Close the top of a slide-in drone battery and lock it in the craft; 200,000 a year. Datum: middle of the tray's front edge at its rim, y rearward, z up.

The tray is 27.6 × 55 mm outside, with 1.1 mm walls; the lid is welded to its flat rim by ultrasound. Hold down two sockets in its front wall: one 9 mm wide at x=−5, top z=−2; one 7.5 mm wide at x=6.3, top z=−4.2. The cell's top is at z=−1.5. A charger giving off 0.35 W, with a lamp at (1, 8.6), lies under the front on the +x side.

The pack enters forward, until it meets a stop at y=0. A deck at z=1.25 covers it, with an 18.4 mm wide window from y=23.5 back. The craft's tail wall has its inner face at y=47.3, outer face at y=48.4, and a mouth for the pack, 28.1 mm wide up to z=1.25, with a slot 16.8 mm wide above it up to z=4.75. A thumb must free the pack with under 15 N, without pressing on the cell.

The lock has to flex for years, yet cost nothing extra, so lid and latch are one ABS moulding. A 1 mm plate covers the tray; two ribs 1.3 mm deep locate it inside the walls, and two fillers reach down to the sockets. Flat on the rim, the plate would give the weld no point to start from, and it would be weak and uneven. So a pointed bead 0.25 mm high and 0.5 mm wide runs under the plate along the middle of the rim, broken at the corners and at the sockets. Its melt, 0.0625 mm² in section, spreads over the 1.1 mm rim to a film of at most 0.06 mm. That lifts the lid as much: the deck still clears it by 0.19 mm, and the sockets get 0.06 mm of play.

The latch is a tongue 16 mm wide and 1.8 mm thick at its root, standing 1.75 mm above the plate. Pressed too far, it lands on the lid and never reaches the cell. Its 0.95 mm barb overlaps the tail wall by 0.75 mm, or 0.81 mm with the weld's film. A 3 mm ridge outside the wall takes the thumb.

Treated as a cantilever with a rigid root, pressed 18.7 mm out, the tongue needs about 12 N to clear 0.81 mm, with 26 MPa at the root. The thin plate under the root also gives, so I expect roughly half that force; this is to be tested.

Five slots vent the charger, and its lamp shows through one. The front edge is bevelled 0.8 mm to lead the pack in. A slide from the rear forms the gap under the tongue.

The model, in build123d:

```python
"""Battery lid, placed as in the craft: the brief's datum lies at x = 0, y = PACK_FRONT, z = PACK_RIM."""

import math
from build123d import *

WALL = 1.0
SHELL = 1.1
STOUT = 1.2
RIB = 1.0
TAIL = 39.5
PACK_HALF = 13.8
PACK_FRONT = -9
PACK_BACK = 46
PACK_RIM = 22.1
PACK_LEAD_IN = 0.8
BEAD = (0.5, 0.25)  # width and height of the bead that starts the weld
BEAD_RUNS = ((-12.6, -10), (0, 1.7), (10.9, 12.6))  # along the front, clear of the sockets' notches in the tray
LATCH_HALF, LATCH_ROOT, LATCH_END, LATCH_GAP, LATCH_THICK = 8, 25, 44.5, 1.75, 1.8  # about 6 N on the ridge frees the pack
LATCH_BARB = 0.95
LATCH_RIDGE = 3
LATCH_TOP = PACK_RIM + WALL + LATCH_GAP + LATCH_THICK
POWER_AT = (-5, 17.6)
POWER_SIZE = (9, 5)
USB_AT = (6.3, 16.5)
USB_SIZE = (7.5, 2.8)
CELL_PAD_ROW = -0.9
PACK_VENTS = (1, 3.2, 5.4, 7.6, 9.8)


def tan(degrees):
    return math.tan(math.radians(degrees))


def cut(*tools):
    add(list(tools), mode=Mode.SUBTRACT)


def both(solid):
    """A feature and its twin on the right side."""
    return [solid, solid.mirror(Plane.YZ)]


def outline(points, plane=Plane.XY):
    """A polygon; a third number rounds that corner."""
    face = Face(Wire.make_polygon([plane.from_local_coords(p[:2]) for p in points]))
    for u, v, radius in (p for p in points if len(p) == 3):
        face = face.fillet_2d(radius, [face.vertices().sort_by_distance(plane.from_local_coords((u, v)))[0]])
    return face


def prism(points, plane, start, end):
    return Solid.extrude(outline(points, plane.offset(start)), plane.z_dir * (end - start))


def rib(x, y, z, draft=0.0):
    """A rib or pocket over the ranges x and y at z[0], that narrows toward z[1]."""
    (x0, x1), (y0, y1), high = sorted(x), sorted(y), abs(z[1] - z[0])
    if not draft:
        return Solid.make_box(x1 - x0, y1 - y0, high, Plane((x0, y0, min(z))))
    k = high * tan(draft)
    with BuildPart() as part:
        loft([outline([(x0 + e, y0 + e), (x1 - e, y0 + e), (x1 - e, y1 - e), (x0 + e, y1 - e)], Plane.XY.offset(h)) for e, h in zip((0, k), z)], ruled=True)
    return part.part


def rounded(size, corner, z, at=(0, 0)):
    with BuildSketch(Plane.XY.offset(z)) as sketch:
        with Locations(at):
            RectangleRounded(*size, corner)
    return sketch.sketch


def bead(at, plane, start, end):
    """A straight run of the weld's bead, as moulded; it melts into the tray's rim."""
    wide, high = BEAD
    return prism([(at - wide / 2, PACK_RIM), (at, PACK_RIM - high), (at + wide / 2, PACK_RIM)], plane, start, end)


def latch_gap(end):
    """The room between the lid and its latch."""
    low, k = PACK_RIM + WALL + 0.2, (end - LATCH_ROOT) * tan(0.55)
    return prism([(LATCH_ROOT, low), (end, low - k), (end, LATCH_TOP - LATCH_THICK + k), (LATCH_ROOT, LATCH_TOP - LATCH_THICK)], Plane.YZ, -LATCH_HALF, LATCH_HALF)


top, catch = PACK_RIM + WALL, TAIL - SHELL - 0.3
with BuildPart() as lid:
    extrude(rounded((2 * PACK_HALF, PACK_BACK - PACK_FRONT), 1.2, PACK_RIM, (0, (PACK_FRONT + PACK_BACK) / 2)), amount=WALL)
    add(both(rib((PACK_HALF - SHELL - 0.1 - RIB, PACK_HALF - SHELL - 0.1), (PACK_FRONT + SHELL + 0.3, PACK_BACK - SHELL - 0.3), (PACK_RIM - 1.3, PACK_RIM))))
    # the weld's bead along the middle of the rim: sides, front and back, each ending at the rounded corners
    add(both(bead(PACK_HALF - SHELL / 2, Plane.XZ, 1.2 - PACK_BACK, -PACK_FRONT - 1.2)))
    add([bead(PACK_FRONT + SHELL / 2, Plane.YZ, *run) for run in BEAD_RUNS])
    add(bead(PACK_BACK - SHELL / 2, Plane.YZ, 1.2 - PACK_HALF, PACK_HALF - 1.2))
    # fillers that hold the sockets down
    for (x, z), size in ((POWER_AT, POWER_SIZE), (USB_AT, USB_SIZE)):
        add(rib((x - size[0] / 2 + 0.1, x + size[0] / 2 - 0.1), (PACK_FRONT, PACK_FRONT + STOUT), (PACK_RIM, z + size[1] / 2), 0.5))
    split(bisect_by=Plane((0, PACK_FRONT + PACK_LEAD_IN, top), z_dir=(0, -1, 1)), keep=Keep.BOTTOM)
    # the latch stands over the closed lid, which is also its stop: a tongue with a barb and a thumb ridge
    barb = [(catch, LATCH_TOP), (catch, LATCH_TOP + LATCH_BARB), (catch - 0.6, LATCH_TOP + LATCH_BARB), (catch - 2.6, LATCH_TOP)]
    ridge = [(LATCH_END - 0.1, LATCH_TOP + LATCH_RIDGE), (LATCH_END - 1.4, LATCH_TOP + LATCH_RIDGE), (LATCH_END - 1.9, LATCH_TOP)]
    side = [(LATCH_ROOT - 4.5, top), (PACK_BACK, top), (LATCH_END + 0.2, top + 0.5), *ridge, *barb, (LATCH_ROOT - 1.5, LATCH_TOP)]
    add(prism(side, Plane.YZ, -LATCH_HALF, LATCH_HALF) & rib((-LATCH_HALF, LATCH_HALF), (0, PACK_BACK), (top, LATCH_TOP + LATCH_RIDGE), 0.5))
    cut(latch_gap(PACK_BACK))
    # vents over the charger; its lamp shines through one
    with BuildSketch(Plane.XY.offset(PACK_RIM)):
        with Locations([(x, CELL_PAD_ROW - 1) for x in PACK_VENTS]):
            SlotOverall(5, 1.1, rotation=90)
    extrude(amount=WALL, mode=Mode.SUBTRACT)

result = lid.part
```
